- Seat for the depth camera at the front of an indoor robot; the camera must look straight ahead and level.
- Datum: the flat top of the bumper, midway between two M4 threads at x ±46.
- The flat runs from 15 mm ahead of the threads to 14 mm behind them. Other screws stand on it from x ±65 outward.
- Camera: 0.3 kg, on a foot 74 mm wide and 28 mm deep with a flat sole and square edges. The foot's front face has two M3 threads, 8 mm deep, at x ±30 and 4 mm above the sole. The camera's body overhangs the foot forward, 14.5 mm above the sole.
- A bump on the robot throws about 7 N rearward or forward on the camera.
- Quantity: 100 a year, used in dry rooms.

The camera's foot has a flat sole and a tapped front face, so it wants a corner to sit in: a base under it and a low wall ahead. Folded sheet would leave a bend radius just where the square edge must seat. Printed in PA12, the inner corner stays square, and no mould is needed for 100 a year.

The base is 108 x 26 x 3 mm and stays on the bumper's flat. Its two 4.5 mm holes lie outside the foot, so their screws can be reached before the camera goes on.

The wall is 76 mm wide and 4 mm thick. It rises 10 mm above the base, which leaves 4.5 mm under the camera's body. Two 3.4 mm holes take the camera's screws from the front. The load of 7 N is small for these sections. A shallow recess, 44 x 7 mm, lies between the holes.

The model, in build123d:

```python
"""Camera cradle."""

from build123d import *

SIDES = (1, -1)  # left, right
CLEAR = {3: 3.4, 4: 4.5, 5: 5.5}  # ISO 273 medium
CRADLE, CRADLE_Y, CRADLE_WALL, CRADLE_RECESS = (108, 26, 3), -184, (76, 4, 13), (44, 7, 2)
CRADLE_SCREW_X, CAMERA_SCREW_X, CAMERA_SCREW_Z = 46, 30, 7
CRADLE_FIXINGS = [(s * CRADLE_SCREW_X, CRADLE_Y) for s in SIDES]


def moved(points, x=0, y=0):
    return [(a + x, b + y) for a, b in points]


def holes(points, d):
    """Round holes in the sketch that is open."""
    with Locations(*points):
        Circle(d / 2, mode=Mode.SUBTRACT)


with BuildPart() as cradle:
    with BuildSketch():
        RectangleRounded(*CRADLE[:2], 3)
        holes(moved(CRADLE_FIXINGS, y=-CRADLE_Y), CLEAR[4])
    extrude(amount=CRADLE[2])
    with BuildSketch(Plane.XZ.offset(CRADLE[1] / 2)) as wall:
        Rectangle(CRADLE_WALL[0], CRADLE_WALL[2], align=(Align.CENTER, Align.MIN))
        fillet(wall.vertices().group_by(Axis.Y)[-1], 4)
        holes([(s * CAMERA_SCREW_X, CAMERA_SCREW_Z) for s in SIDES], CLEAR[3])
    extrude(amount=-CRADLE_WALL[1])
    with BuildSketch(Plane.XZ.offset(CRADLE[1] / 2)):
        with Locations((0, CAMERA_SCREW_Z)):
            RectangleRounded(*CRADLE_RECESS)
    extrude(amount=-1.2, mode=Mode.SUBTRACT)

result = cradle.part
```
